Here is the core of a stepper motor's rotor, which also drives a ball screw. Positions are from the stator's front face, rearward positive.

- Bearings, 4 bore, inner rings 5.4 outside: -4 to 0 and 14 to 18.
- Cap spigots, bored 9, reach into the stator to 0.7 and back to 13.3; the rotor packs must clear them.
- Rotor: two steel packs of 4.9 and an axially magnetised ring of 1.5 between them. The packs' bore is 5.52, with a key 1.48 wide whose tip is 2.25 from the axis; the ring's bore is 5.55.
- Ball screw: a 2.48 stub, 12 long, enters from the front. Its 4 mm shoulder sits at -7.
- Behind the rear bearing, a nut with a 6 mm bore fills 18.2 to 21.2.

Torque is 10 N mm, thrust 56 N in a stall, speed 1,200 rpm. The rotor runs with 0.06 of air. 1,000 a year, indoors.

A magnetic shaft would short the magnet between the two packs, so this one is 303 stainless, which also turns well.

Shoulders place both bearings and the first pack. A collar, 6.5 across and 1.1 long, stops the front bearing at 0 and the first pack at 1.1, clear of the spigot by 0.4. The packs end at 12.4, 0.9 before the rear spigot. The 5.5 seat runs on to 14 and stops the rear bearing. The collar's front chamfer leaves a 5.5 face, so it bears on the inner ring only.

The screw's bore is 2.5, reamed 13 deep. A 2.3 hole continues through, so that air escapes as the stub is bonded. The thinnest tube, 4.0 over 2.5, has 7.7 mm²: 56 / 7.7 = 7.3 MPa.

The keyway is 1.5 wide, its floor 2.15 from the axis, just outside the journals. Turned from both ends, then journals and seat are ground in one holding for the small air gap.

The model, in CadQuery:

```python
"""Rotor shaft. z = 0 is the end that takes the ball screw."""

import cadquery as cq

LEAD_IN = 0.3  # chamfer at the mouths of seats
SMALL_EDGE = 0.2  # on the edges of the small pieces
BASE_L = 80
FRONT_T = 5
MOTOR_BEARING = (4, 9, 4, 1.6, 7)  # 684ZZ, rated 640 N running and 225 N standing
SHEET_T = 0.35
STATOR_SHEETS = 40
SHAFT_FIT = 0.004  # ground to k5 for the bearings
SHAFT_L, SHAFT_OUT, SHAFT_BORE_D, SHAFT_BORE_L, SHAFT_VENT_D = 25.5, 2, 2.5, 13, 2.3
PACK_SEAT_D, COLLAR_D, COLLAR_L, COLLAR_CHAMFER = 5.5, 6.5, 1.1, 0.5  # the packs clear the spigots by 0.4 and 0.9
KEYWAY_W = 1.5
KEYWAY_DEPTH = 0.6
STACK_L = STATOR_SHEETS * SHEET_T
SHAFT_D = MOTOR_BEARING[0] + SHAFT_FIT
STACK_AT = BASE_L + FRONT_T
SHAFT_AT = BASE_L - SHAFT_OUT
COLLAR_AT = STACK_AT - SHAFT_AT  # from the shaft's end

collar = (
    cq.Workplane("XY", origin=(0, 0, COLLAR_AT))
    .circle(COLLAR_D / 2)
    .extrude(COLLAR_L)
    .faces("<Z")
    .edges()
    .chamfer(COLLAR_CHAMFER)  # it bears on the inner ring only
)
pack_seat = (
    cq.Workplane("XY", origin=(0, 0, COLLAR_AT))
    .circle(PACK_SEAT_D / 2)
    .extrude(STACK_L)
    .faces(">Z")
    .edges()
    .chamfer(LEAD_IN)
)
keyway = cq.Workplane("XY", origin=(PACK_SEAT_D / 2 - KEYWAY_DEPTH, 0, COLLAR_AT)).box(
    COLLAR_D, KEYWAY_W, STACK_L, centered=(False, True, False)
)

shaft = (
    cq.Workplane("XY")
    .circle(SHAFT_D / 2)
    .extrude(SHAFT_L)
    .faces("<Z or >Z")
    .edges()
    .chamfer(SMALL_EDGE)
    .union(collar)
    .union(pack_seat)
    .cut(keyway)
    .faces("<Z")
    .workplane(origin=(0, 0, 0))
    .cskHole(SHAFT_BORE_D, SHAFT_BORE_D + 2 * SMALL_EDGE, 90, depth=SHAFT_BORE_L)
    .faces("<Z")
    .workplane(origin=(0, 0, 0))
    .hole(SHAFT_VENT_D)
)

result = shaft
```
